A cover closes the rear of an actuator's stop housing. Fitters take it off to change the angle, so it must come off and go back on without loose fasteners. Depths run inward from the housing's end face.

- Housing: 50 mm across. Three edge notches, 8 mm wide and 5.5 deep, lie on a 43 mm circle and should be closed.
- From each notch a window, 5 mm wide and 2.8 radially, leads to a ledge at 13.0 mm depth. The window's inner side is at a radius of 19.4 there, and the window runs on 3.2 mm past the ledge.
- Inside, screw heads stand 1.2 mm out of the end face, up to a radius of 16.7. A square stub turns on the axis, 0.2 mm below the face.
- The cover may add up to 6 mm of length.
- 5 to 60 °C; 20,000 a year.

Repeated removal calls for springy legs in a tough plastic, so the cap is injection moulded in acetal. Three legs, 1.4 mm thick at the tip and about 1.7 at the root, reach 13 mm down to the ledge. Each barb hooks 0.6 mm behind it. Bending a leg that far strains its root by 1.5 × 1.7 × 0.6/13² = 0.9%, which acetal stands many times.

The barbs slope both ways, so the cap snaps on and can be prised off; slits in the rim take a blade. The legs' tips are pointed, to find their windows from anywhere in the notch.

Three tabs fill the open notches. Underneath, a recess 36 mm across and 1.5 deep clears the screw heads by 0.3 mm and the stub by 1.7. A deeper well keeps the middle of the crown 2.2 mm thick instead of 3.0. The cap adds 4.5 mm of length.

In the mould, a sleeve behind the legs draws out first, which gives them room to spring off the core.

The part in FreeCAD (millimetres):

```python
"""Cap.

z runs outward along the axis. The housing, called the ring below, has its end face at z = RING_END = 64.5, so a depth in it is RING_END - z.
"""

import FreeCAD as App
import Part
from FreeCAD import Vector
import math

BODY_D = 50
BODY_L = 40
CORE_DRAFT = 2
MOULD_DRAFT = 0.6
BOLT_CIRCLE = 43
SCREW_ANGLE = 90
NOTCH_W, NOTCH_DEPTH = 8, 5.5
RING_L, RING_DRAFT = 24.5, 0.55
RING_END = BODY_L + RING_L
RING_SEAT_Z = RING_END - NOTCH_DEPTH
LUG_PLAY = 0.3
LEDGE_Z = BODY_L + 11.5
WINDOW_R = 19.4
CAP_H, CAP_RIM_H, CAP_EDGE_R, TAB_T = 4.5, 2.5, 1, 1.8
CROWN_D, CROWN_H, CROWN_STEP, CROWN_LAND_D = 29, 1.2, 0.4, 38
PRY_ANGLE, PRY_DEPTH = 26, 0.9
CAP_ROOM_D, CAP_ROOM_DEPTH, CAP_WELL_D, CAP_WELL_DEPTH = 36, 1.5, 13, 2.3
LEG_W, LEG_T, LEG_PLAY, LEG_TIP_W, LEG_TIP_L = 4, 1.4, 0.1, 1.4, 1.8
BARB, BARB_L, BARB_RAMP, BARB_LAND = 0.6, 2.6, 0.4, 0.3

ORIGIN, AXIS = Vector(0, 0, 0), Vector(0, 0, 1)


def lean(length, angle):
    """How far a face with this draft leans over this length."""
    return length * math.tan(math.radians(angle))


def ring_r(z):
    return BODY_D / 2 - lean(abs(z - RING_END), RING_DRAFT)


def outline(corners):
    """A closed wire through corners (x, y, z)."""
    points = [Vector(*c) for c in corners]
    return Part.makePolygon(points + points[:1])


def turned(shape, angle):
    """A copy of the shape, turned about the axis."""
    return shape.rotated(ORIGIN, AXIS, angle)


rim, crown, tab_end = RING_END + CAP_RIM_H, RING_END + CAP_H - CROWN_H, RING_SEAT_Z + LUG_PLAY
leg_r, leg_end = WINDOW_R + LEG_PLAY + LEG_T / 2, LEDGE_Z - BARB_L
leg_growth = 2 * lean(RING_END - leg_end, MOULD_DRAFT)
screw_angles = [SCREW_ANGLE + i * 120 for i in range(3)]

sections = []
for z, growth in ((leg_end, 0), (RING_END, leg_growth)):
    t, w = (LEG_T + growth) / 2, (LEG_W + growth) / 2
    sections.append(outline([(leg_r - t, -w, z), (leg_r + t, -w, z), (leg_r + t, w, z), (leg_r - t, w, z)]))
leg = Part.makeLoft(sections, True)
# The barb slopes both ways, so that the cap snaps on and can be prised off.
root = WINDOW_R + 2 * LEG_PLAY
barb_w = LEG_W - 2 * LEG_PLAY
barb = Part.Face(outline([(root, -barb_w / 2, LEDGE_Z),
                          (WINDOW_R - BARB, -barb_w / 2, LEDGE_Z - BARB_RAMP),
                          (WINDOW_R - BARB, -barb_w / 2, LEDGE_Z - BARB_RAMP - BARB_LAND),
                          (root, -barb_w / 2, leg_end)])).extrude(Vector(0, barb_w, 0))
leg = leg.fuse(barb)
# The tip is pointed, and finds its window from anywhere in the ring's notch.
for side in (-1, 1):
    wedge = [(LEG_TIP_W / 2, leg_end), (LEG_W - LEG_TIP_W / 2, leg_end), (LEG_W - LEG_TIP_W / 2, leg_end + 2 * LEG_TIP_L)]
    leg = leg.cut(Part.Face(outline([(0, side * y, z) for y, z in wedge])).extrude(Vector(BODY_D / 2, 0, 0)))

tab_w = NOTCH_W / 2 - LUG_PLAY
tab_top_w = tab_w + lean(RING_END - tab_end, CORE_DRAFT)
tab = Part.Face(outline([(BOLT_CIRCLE / 2, -tab_w, tab_end), (BOLT_CIRCLE / 2, tab_w, tab_end),
                         (BOLT_CIRCLE / 2, tab_top_w, RING_END),
                         (BOLT_CIRCLE / 2, -tab_top_w, RING_END)])).extrude(Vector(NOTCH_W, 0, 0))
band = Part.Face(outline([(BODY_D / 2 - TAB_T + 0.1, 0, tab_end), (ring_r(tab_end), 0, tab_end), (BODY_D / 2, 0, RING_END),
                          (BODY_D / 2 - TAB_T, 0, RING_END)])).revolve(ORIGIN, AXIS, 360)
tabs = [band.common(turned(tab, angle)) for angle in screw_angles]

room, well = RING_END + CAP_ROOM_DEPTH, RING_END + CAP_WELL_DEPTH
top = RING_END + CAP_H
brow = (CROWN_D / 2 - CROWN_STEP / 2, crown + CROWN_STEP)
profile = [brow, (CROWN_D / 2, crown), (CROWN_LAND_D / 2, crown), (ring_r(rim), rim), (BODY_D / 2, RING_END),
           (CAP_ROOM_D / 2, RING_END), (CAP_ROOM_D / 2 - lean(CAP_ROOM_DEPTH, CORE_DRAFT), room), (CAP_WELL_D / 2, room),
           (CAP_WELL_D / 2 - lean(well - room, CORE_DRAFT), well), (0, well), (0, top)]
points = [Vector(x, 0, z) for x, z in profile]
# The crown is a shallow dome, level at the axis.
dome_h = top - brow[1]
dome_r = (brow[0] ** 2 + dome_h ** 2) / (2 * dome_h)
half = math.atan(dome_h / brow[0])
middle = Vector(dome_r * math.sin(half), 0, top - dome_r * (1 - math.cos(half)))
dome = Part.Arc(points[-1], middle, points[0]).toShape()
section = Part.Face(Part.Wire(Part.makePolygon(points).Edges + [dome]))
cap = section.revolve(ORIGIN, AXIS, 360)
cap = cap.makeFillet(CAP_EDGE_R, [e for e in cap.Edges if abs(e.CenterOfMass.z - rim) < 0.01])
# Slits in the rim take a blade to lift the cap.
slit = Part.makeCylinder(BOLT_CIRCLE / 2 + NOTCH_W / 2, PRY_DEPTH, Vector(0, 0, RING_END), AXIS, PRY_ANGLE)
for angle in range(0, 360, 60):
    cap = cap.cut(turned(slit, angle - PRY_ANGLE / 2))
legs = [turned(leg, angle) for angle in screw_angles]
cap = cap.multiFuse(tabs + legs).removeSplitter()

result = cap
Part.show(result)
```
